- z = 0 is the motor-side end of this part, which takes torque from a plain motor shaft to three planets: 4.1 N·m, 8.2 briefly, at 3,000 rpm.
- Motor shaft: 6.35 mm, entering from z = 0 and ending between z = 16.8 and 21.8.
- A clamp collar with a 10 mm bore squeezes this part onto the shaft from z = 0 to 9. Its M5 screw crosses at z = 4.5, 6.8 mm off the axis, and should keep a slack collar from sliding away.
- Ball bearing 10 x 19 x 5, z = 13.8 to 18.8, inner ring held both ways; a 0.8 mm snap ring is available.
- Planets: 36 teeth, module 0.5, 20°, at 15 mm centres, z = 21.55 to 32.05. Each mesh carries 222 N.
- Beyond the bearing, the room is 16 mm across and ends at z = 33.4.
- 2,000 a year.

The centre distance and the planets' 36 teeth fix 24 teeth here. Their flanks see about 810 MPa, so the steel is 16MnCr5, hobbed and carburised on the teeth only. The shank has to flex under the collar and stays soft.

A 1 mm slit splits the shank's 1.8 mm wall on both sides, up to a 2 mm round hole centred at z = 10.3, just past the collar. Beyond the hole the bore is closed. Even the shortest shaft has 5.5 mm there to centre it. The bore runs to z = 22.8, 1 mm past the longest shaft, and leaves 2.2 mm under the tooth roots.

The bearing sits between the ends of the teeth and a snap ring in a 9.5 mm groove. Journal and bore are ground after hardening, so the teeth run true to the motor.

The clamp screw lies in a notch across the shank, which keeps a slack collar in place.

CAD program (build123d, mm):

```python
"""Sun gear. Sun, journal and slit shank in one piece. Origin: the end of the shank."""

import math
from build123d import *

ADAPTER_H = 19
RING_H = 19
EDGE = 0.3
LEAD = 0.5
RELIEF, RELIEF_W = 0.2, 1.1  # run-out for the grinding wheel at bearing shoulders
DRILL_POINT = 140
M5_CLEAR = 5.3
MOTOR_SHAFT_D, MOTOR_SHAFT_L, MOTOR_SHAFT_GAP = 6.35, 25, 1  # the longest shaft, and the room beyond it
ACCESS_OFFSET = 6.8
CLAMP_Z = 7.7
MODULE = 0.5
PRESSURE_ANGLE = 20
SUN_TEETH = 24
SUN_THIN = 0.015
SUN_TIP_D = MODULE * (SUN_TEETH + 2)
PLANET_W = 10.5
REAR_ID, REAR_OD, REAR_W, *_ = REAR_BEARING = (35, 47, 7, 3, 22)  # 6807-2RS
INPUT_ID, INPUT_OD, INPUT_W, *_ = INPUT_BEARING = (10, 19, 5, 2.4, 10)  # 6800-2RS
SUN_GROOVE = 9.5
SUN_CLIP_T = 0.8
CLIP_PLAY = 0.1  # a groove is so much wider than its ring
REGISTER_DEPTH = 3
WASHER_SUNK = 0.25
SHANK_PLAY, SHANK_SLIT, SLIT_W, SLIT_END_D, SUN_DRILL = 0.02, 10.3, 1, 2, 6.1
COLLAR_W = 9
COLLAR_GAP = 1.3
SHANK_D = INPUT_ID - SHANK_PLAY
Z_RING = ADAPTER_H
Z_FLANGE = Z_RING + RING_H
Z_CARRIER = CLAMP_Z + COLLAR_W / 2 + COLLAR_GAP
Z_PLANET = Z_FLANGE - REGISTER_DEPTH - PLANET_W + WASHER_SUNK
Z_INPUT = Z_CARRIER + REAR_W / 2
Z_SUN = CLAMP_Z - COLLAR_W / 2
SUN_L = Z_PLANET + PLANET_W + LEAD - Z_SUN
SUN_SHOULDER = Z_INPUT + INPUT_W - Z_SUN
SUN_BORE = MOTOR_SHAFT_L + MOTOR_SHAFT_GAP - Z_SUN
SUN_DRILLED = SUN_BORE + 1
SUN_CLIP_GROOVE = (SUN_SHOULDER - INPUT_W - SUN_CLIP_T - CLIP_PLAY, SUN_SHOULDER - INPUT_W)


def polar(radius, angle):
    return radius * math.cos(math.radians(angle)), radius * math.sin(math.radians(angle))


def point_depth(d, angle=DRILL_POINT):
    return d / 2 / math.tan(math.radians(angle / 2))


def half_section(*corners):
    """A turned outline through (diameter, z) corners; a third size chamfers the corner, a fourth rounds it."""
    with BuildSketch(Plane.XZ) as section:
        Polygon(*[(d / 2, z) for d, z, *_ in corners], align=None)
        for d, z, *edge in corners:
            if edge:
                corner = section.vertices().sort_by_distance((d / 2, z, 0))[0]
                chamfer(corner, edge[0]) if edge[0] else fillet(corner, edge[1])
    return section.sketch


def ring_groove(d, floor_d, span):
    """The four corners of a groove in a turned outline."""
    return (d, span[0]), (floor_d, span[0]), (floor_d, span[1]), (d, span[1])


def relief(d, shoulder, inside=False):
    """The corners of a run-out groove that lies just below a shoulder."""
    return ring_groove(d, d + 2 * RELIEF * (1 if inside else -1), (shoulder - RELIEF_W, shoulder))[:3]


def flank(teeth, thin):
    """(radius, degrees from the tooth's middle) along an involute flank, from its foot to the tip circle."""
    pitch, alpha = MODULE * teeth / 2, math.radians(PRESSURE_ANGLE)
    base = pitch * math.cos(alpha)
    at_base = (math.pi * MODULE / 2 - thin) / (2 * pitch) + math.tan(alpha) - alpha
    first, last = (math.sqrt(max((r / base) ** 2 - 1, 0.01)) for r in (pitch - MODULE, pitch + MODULE))
    rolls = [first + (last - first) * k / 4 for k in range(5)]
    return [(base * math.hypot(1, t), math.degrees(at_base - t + math.atan(t))) for t in rolls]


def gear_outline(teeth, thin, addendum=1, dedendum=1.25, phase=0):
    """A toothed outline with the middle of one tooth at the angle phase."""
    pitch, step, side = MODULE * teeth / 2, 360 / teeth, flank(teeth, thin)
    with BuildSketch() as outline:
        with BuildLine():
            for at in (phase + k * step for k in range(teeth)):
                rising, falling = [polar(r, at - a) for r, a in side], [polar(r, at + a) for r, a in reversed(side)]
                Spline(rising)
                ThreePointArc(rising[-1], polar(pitch + addendum * MODULE, at), falling[0])
                Spline(falling)
                ThreePointArc(falling[-1], polar(pitch - dedendum * MODULE, at + step / 2), polar(side[0][0], at + step - side[0][1]))
        make_face()
    return outline.sketch


with BuildPart() as sun:
    revolve(half_section(
        (0, 0), (SHANK_D, 0, EDGE), *ring_groove(SHANK_D, SUN_GROOVE, SUN_CLIP_GROOVE)[:3], (INPUT_ID, SUN_CLIP_GROOVE[1]),
        *relief(INPUT_ID, SUN_SHOULDER), (0, SUN_SHOULDER)), Axis.Z)
    extrude(Plane.XY.offset(SUN_SHOULDER) * gear_outline(SUN_TEETH, SUN_THIN), amount=SUN_L - SUN_SHOULDER)
    revolve(half_section((SUN_TIP_D - 2 * LEAD, SUN_L), (SUN_TIP_D + 2 * LEAD, SUN_L), (SUN_TIP_D + 2 * LEAD, SUN_L - 2 * LEAD)),
            Axis.Z, mode=Mode.SUBTRACT)
    # ground bore for the NEMA 23 shaft: its closed half centres the shaft, its slit half grips it
    revolve(half_section(
        (0, 0), (MOTOR_SHAFT_D + 2 * EDGE, 0), (MOTOR_SHAFT_D, EDGE), (MOTOR_SHAFT_D, SUN_BORE), (SUN_DRILL, SUN_BORE), (SUN_DRILL, SUN_DRILLED),
        (0, SUN_DRILLED + point_depth(SUN_DRILL))), Axis.Z, mode=Mode.SUBTRACT)
    with BuildSketch(Plane.XZ):  # the slit ends in a round hole
        Rectangle(SLIT_W, SHANK_SLIT, align=(Align.CENTER, Align.MIN))
        with Locations((0, SHANK_SLIT)):
            Circle(SLIT_END_D / 2)
    extrude(amount=INPUT_ID, both=True, mode=Mode.SUBTRACT)
    with BuildSketch(Plane.YZ):  # the clamp screw lies in this notch, which keeps a slack collar in its place
        with Locations((-ACCESS_OFFSET, COLLAR_W / 2)):
            Circle(M5_CLEAR / 2)
    extrude(amount=INPUT_ID, both=True, mode=Mode.SUBTRACT)

result = sun.part
```
